To detect lost steps, a slotted disc has to turn with the ball screw of a syringe pump. This part carries the disc.

The screw ends in a plain stem, 6.48 mm in diameter; heights are from where the stem begins. A flat, 0.5 mm deep and 6 mm long, is centred at 7.75. The disc is 0.5 mm sheet, 36 mm across, with a 10.1 mm bore and two holes for M2 screws, each 7.25 from the axis. Its underside must sit at 12.75. An optical switch straddles the disc, and its prongs reach in to 13.7 mm from the axis. A bridge lies above 26.5; it holds the screw's top end in a bearing, and comes off before this part does. Speed is 375 rpm and the torque is negligible, but the disc mustn't slip or wobble. Technicians remove this part whenever they change the screw. Plan for 500 a year.

Wobble is what would spoil the reading, so the disc's seat and the bore are turned in one chucking. With hardly any load, 6061 is enough.

The body is 20 mm in diameter. That supports the disc well outside its screws at 7.25 mm and stays 3.7 mm inside the prongs. It is 9 mm long, and a 10 mm spigot, 1.5 mm high, centres the disc.

One M3 set screw, 4 mm above the lower face, lands in the middle of the stem's flat. It stops slip and lets a technician slide the hub off without a puller. I place it at right angles to the two M2 holes. These run more than 5 mm down from the top, into the set screw's height, and would otherwise meet it.

CAD program (build123d, mm):

```python
"""Encoder hub. Its lower face is z = 0, which lies 3.75 above the start of the screw's stem."""

import functools
import math
from build123d import *

STEM_D = 6.5
SET_M = 3
COUPLER_D = 10
DISC_SEAT_D = 20
DISC_M = 2
DISC_SCREW_R = 7.25
ENCODER_HUB_L = 9
ENCODER_SPIGOT = 1.5
ENCODER_SET_Z = 4
PITCH = {2: 0.4, 2.5: 0.45, 3: 0.5, 4: 0.7, 5: 0.8}
CORE = {2: 1.6, 2.5: 2.05, 3: 2.5, 4: 3.3}


def turned(*profile):
    """A solid of revolution about z, through the points (radius, z)."""
    with BuildPart() as solid:
        with BuildSketch(Plane.XZ):
            with BuildLine():
                Polyline(*profile, close=True)
            make_face()
        revolve(axis=Axis.Z)
    return solid.part


def drill_point(d):
    return d / 2 / math.tan(math.radians(59))


def pilot_depth(m, depth):
    """The tapping drill goes two pitches deeper than the thread."""
    return depth + 2 * PITCH[m]


@functools.cache
def tapped(m, depth):
    """Room of a blind tapped hole, down from z = 0."""
    r, deep = CORE[m] / 2, pilot_depth(m, depth)
    return turned((0, 0), (m / 2, 0), (m / 2, -depth), (r, -depth), (r, -deep), (0, -deep - drill_point(CORE[m])))


def rod(d, length):
    """Room of a plain hole, down from z = 0."""
    return turned((0, 0), (d / 2, 0), (d / 2, -length), (0, -length))


def cut(room, way, *points):
    """Takes the room out of the piece being built at each point, its mouth facing that way."""
    with Locations(*[Location(p, way) for p in points]):
        add(room, mode=Mode.SUBTRACT)


def radial(radius, z, angle):
    """A place on a hub's rim, its +z pointing outward."""
    return Rot(0, 0, angle) * Location((radius, 0, z), (0, 90, 0))


def set_screw_holes(outside, z, *angles):
    with Locations(*[radial(outside / 2, z, a) for a in angles]):
        add(rod(SET_M, outside / 2), mode=Mode.SUBTRACT)


DISC_TAP = 4.5

a, top, c = STEM_D / 2, ENCODER_HUB_L + ENCODER_SPIGOT, 0.3
with BuildPart() as hub:
    add(turned((a + c, 0), (DISC_SEAT_D / 2, 0), (DISC_SEAT_D / 2, ENCODER_HUB_L), (COUPLER_D / 2, ENCODER_HUB_L), (COUPLER_D / 2, top - c), (COUPLER_D / 2 - c, top), (a, top), (a, c)), rotation=(0, 0, 180))
    set_screw_holes(DISC_SEAT_D, ENCODER_SET_Z, 0)
    cut(tapped(DISC_M, DISC_TAP), (0, 0, 0), *[(0, s * DISC_SCREW_R, ENCODER_HUB_L) for s in (-1, 1)])

result = hub.part
```
